We need a lid for the back of a small robot's chest, 20 a year. Measure x left and z up from the middle of the chest's underside, and depth d backward from the frame's rear face.

That face is 110 wide up to z 68.5; a collar above it narrows from 64 to 44 at z 78.5. It carries spigots, 5.6 across and 1.6 high, at (-48, 7) and (18, 69), each with a pilot for a 2.9 screw. Two bolt heads, 5.5 across, at (48, 7) and (-18, 69) hold another cover and must stay reachable. These points scatter by 0.4 between prints.

Leads fill the space to d 10.6; twelve enter from below within x ±12. A micro-USB shell, 2.6 x 7.5, ends at d 13 at (45.5, 23); the body of its adapter, 8 x 11 about the same point, ends at d 11.4. A converter at (-42, 34.5) gives off 2 W. The neck servo, 20 wide, rises through the collar to d 3.8; its rear ear and the post under it reach d 10.7. The 1.9 kg robot may fall on its back.

The USB shell sets the depth: the outer face lies at d 13, flush with its mouth. With a 1.6 mm wall the inside is at d 11.4, which leaves 0.8 mm over the leads. A plain wall would leave nothing over the USB adapter's body, so the lid might stand off the frame or press on the adapter in a fall. The wall therefore has a recess inside, 9 x 12 mm and 0.5 mm deep, round the shell's opening. It leaves 0.5 mm over the body, and 1.1 mm of wall remains there. The sides draw in by 2.3 mm toward the back.

It is ABS, filament-printed with its rim on the bed, so that the screw wells open upward and supports touch only the inside.

The spigots sit in 6.2 mm sockets. That is 0.3 mm of play a side, for fixings about 91 mm apart that scatter by 0.4 mm. Two screws hold the lid through 3.6 mm holes. The other cover's bolts pass through clear 6.2 mm wells, so they come out with this lid in place.

In a fall the rim and all four bosses bear on the frame, not on the leads. A notch 26 mm wide lets in the leads from below, and the collar is cut out round the neck servo. Slots 2 mm wide run in two long rows, with two short rows over the converter.

The model, in build123d:

```python
"""Back cover. A bare lid: no lead ends on it, and in a backward fall its walls and bosses stand on the frame.
y runs backward, with the frame's rear face at y = 25, so the depth d is y - 25."""

import math
from functools import cache
from build123d import *

CASE_L = 40.4
CASE_W = 20
SHAFT_IN = 10.1
CASE_MID = SHAFT_IN - CASE_L / 2
GAP = 0.3
LEAD_IN = 0.4
HEAD_ROOM = 6.2
POCKET_L = CASE_L + 2 * GAP
POCKET_W = CASE_W + 2 * GAP
CHEST_W, CHEST_H, COLLAR_H, COLLAR_W, COLLAR_FOOT_W, COLLAR_R, COLLAR_STEP, CHEST_R = 110, 68.5, 78.5, 50, 70, 8, 3, 4
CHEST_REAR = 25
CHEST_BACK = 38
BACK_TAPER = 2.3
COVER_T = 1.6
BOSS_GRIP = 2.4
BOSS_R = 4.7
SPIGOT_D = 5.6
SPIGOT_H = 1.6
LOW_PILLAR = (48, 7)
TOP_PILLAR = (18, 69)
BOLT_HOLE = 3.6
FRONT_BOLTS = [LOW_PILLAR, (-TOP_PILLAR[0], TOP_PILLAR[1])]  # two bolts from behind hold the front cover to the frame
BACK_SCREWS = [(-x, z) for x, z in FRONT_BOLTS]  # the other two pillars take the back cover's screws and the front cover's dowels
BACK_SEAT = CHEST_REAR + SPIGOT_H + GAP + BOSS_GRIP
COVER_PLAY = 2 * GAP  # of the covers on the frame's dowels and spigots, which stand far apart
LANE_X = -11
LANE_PITCH = 2
LANES = 12
VENT, VENT_PITCH, VENT_ROWS = (2, 13), 6, ((11, 0, 14), (11, 0, 56), (3, -41, 26), (3, -41, 42))  # slots in a row, and its middle; the short rows lie over the converter
NECK_Y = -1.5
MEGA_L = 54
MEGA_X = 13
MEGA_Z = 23
USB_SHELL = (7.5, 2.6)
USB_OUT = 0.5
ELBOW = (8, 11)
ELBOW_OFF = 1
ELBOW_ROOM = 0.5  # round the USB adapter's body and behind it
USB_X = MEGA_X + MEGA_L / 2 + USB_OUT + ELBOW_OFF + ELBOW[0] / 2
HIGH = (Align.CENTER, Align.CENTER, Align.MAX)


def block(xs, ys, zs, mode=Mode.ADD):
    """A box between two values of each coordinate, in the part that is being built."""
    with Locations(tuple(sum(v) / 2 for v in (xs, ys, zs))):
        Box(*(abs(v[1] - v[0]) for v in (xs, ys, zs)), mode=mode)


def both(size, middle=0):
    return middle - size / 2, middle + size / 2


def facing(at, way):
    """A plane at a point, with its z the way given."""
    return Plane(origin=at, z_dir=way)


def across(y):
    """The plane of x and z at y; it extrudes toward -y."""
    return Plane.XZ.offset(-y)


@cache
def bore(d, deep):
    """A hole with a lead-in, from z = 0 down."""
    with BuildPart() as hole:
        Cylinder(d / 2, deep, align=HIGH)
        Cone(d / 2, d / 2 + LEAD_IN, LEAD_IN, align=HIGH)
    return hole.part


def drill(places, way, d, deep):
    """Holes that open toward way."""
    with Locations(*[facing(p, way) for p in places]):
        add(bore(d, deep), mode=Mode.SUBTRACT)


def corners(sketch, *points):
    return [sketch.vertices().sort_by_distance((*p, 0))[0] for p in points]


def chest_outline(inset=0, step=COLLAR_STEP, sharp=False):
    """The chest seen from the front, drawn in by inset. step: how much narrower the collar is on each side than the front cover's. sharp: without outside radii."""
    slope = math.atan2(COLLAR_H - CHEST_H, (COLLAR_FOOT_W - COLLAR_W) / 2)
    side, slide = CHEST_W / 2 - inset, step + inset * math.tan(slope / 2)
    half = [(side, inset), (side, CHEST_H - inset), (COLLAR_FOOT_W / 2 - slide, CHEST_H - inset), (COLLAR_W / 2 - slide, COLLAR_H - inset)]
    pair = lambda k: (half[k], (-half[k][0], half[k][1]))
    with BuildSketch() as outline:
        Polygon(*half, *[(-x, z) for x, z in reversed(half)], align=None)
        fillet(corners(outline, *pair(2)), COLLAR_R + inset)
        if not sharp:
            fillet(corners(outline, *pair(0), *pair(1), *pair(3)), max(CHEST_R - inset, 1))
    return outline.sketch


def bosses():
    """The bosses over the frame's pillars, in both covers; the lower ones fill the corners, the upper ones hang from the collar."""
    with BuildSketch() as outline:
        with Locations(*[(s * (LOW_PILLAR[0] + BOSS_R), LOW_PILLAR[1] - BOSS_R) for s in (-1, 1)]):
            RectangleRounded(4 * BOSS_R, 4 * BOSS_R, BOSS_R)
        with Locations(*[(s * TOP_PILLAR[0], TOP_PILLAR[1] + BOSS_R) for s in (-1, 1)]):
            SlotOverall(4 * BOSS_R, 2 * BOSS_R, rotation=90)
    return outline.sketch


inside = CHEST_BACK - COVER_T
with BuildPart() as hollow:
    loft([across(CHEST_REAR) * chest_outline(COVER_T), across(inside) * chest_outline(COVER_T + BACK_TAPER * (inside - CHEST_REAR) / (CHEST_BACK - CHEST_REAR))], ruled=True)
    extrude(across(CHEST_BACK) * bosses(), amount=CHEST_BACK - CHEST_REAR, mode=Mode.SUBTRACT)
with BuildPart() as cover:
    loft([across(CHEST_REAR) * chest_outline(), across(CHEST_BACK) * chest_outline(BACK_TAPER)], ruled=True)
    add(hollow.part, mode=Mode.SUBTRACT)
    drill([(x, CHEST_BACK, z) for x, z in FRONT_BOLTS], (0, 1, 0), HEAD_ROOM, CHEST_BACK - CHEST_REAR)  # the front cover's bolts pass clear
    drill([(x, CHEST_REAR, z) for x, z in BACK_SCREWS], (0, -1, 0), SPIGOT_D + COVER_PLAY, SPIGOT_H + GAP)
    with Locations(*[facing((x, CHEST_BACK, z), (0, 1, 0)) for x, z in BACK_SCREWS]):
        CounterBoreHole(BOLT_HOLE / 2, HEAD_ROOM / 2, CHEST_BACK - BACK_SEAT)
    block(both(POCKET_W), (CHEST_REAR, NECK_Y - CASE_MID + POCKET_L / 2), (CHEST_H, COLLAR_H), Mode.SUBTRACT)  # round the neck's servo
    block((LANE_X - LANE_PITCH, LANE_X + LANES * LANE_PITCH), (CHEST_REAR, inside), (0, 3 * COVER_T), Mode.SUBTRACT)  # notch for the legs' leads
    block(both(ELBOW[0] + 2 * ELBOW_ROOM, USB_X), (inside, inside + ELBOW_ROOM), both(ELBOW[1] + 2 * ELBOW_ROOM, MEGA_Z), Mode.SUBTRACT)  # recess over the USB adapter's body
    with BuildSketch(across(CHEST_BACK)):
        with Locations((USB_X, MEGA_Z)):  # for the shell of a Micro-USB B socket, which ends flush
            Rectangle(USB_SHELL[1] + 2 * GAP, USB_SHELL[0] + 2 * GAP)
        for count, x, z in VENT_ROWS:
            with Locations((x, z)), GridLocations(VENT_PITCH, 0, count, 1):
                SlotOverall(VENT[1], VENT[0], rotation=90)
    extrude(amount=COVER_T, mode=Mode.SUBTRACT)

result = cover.part
```
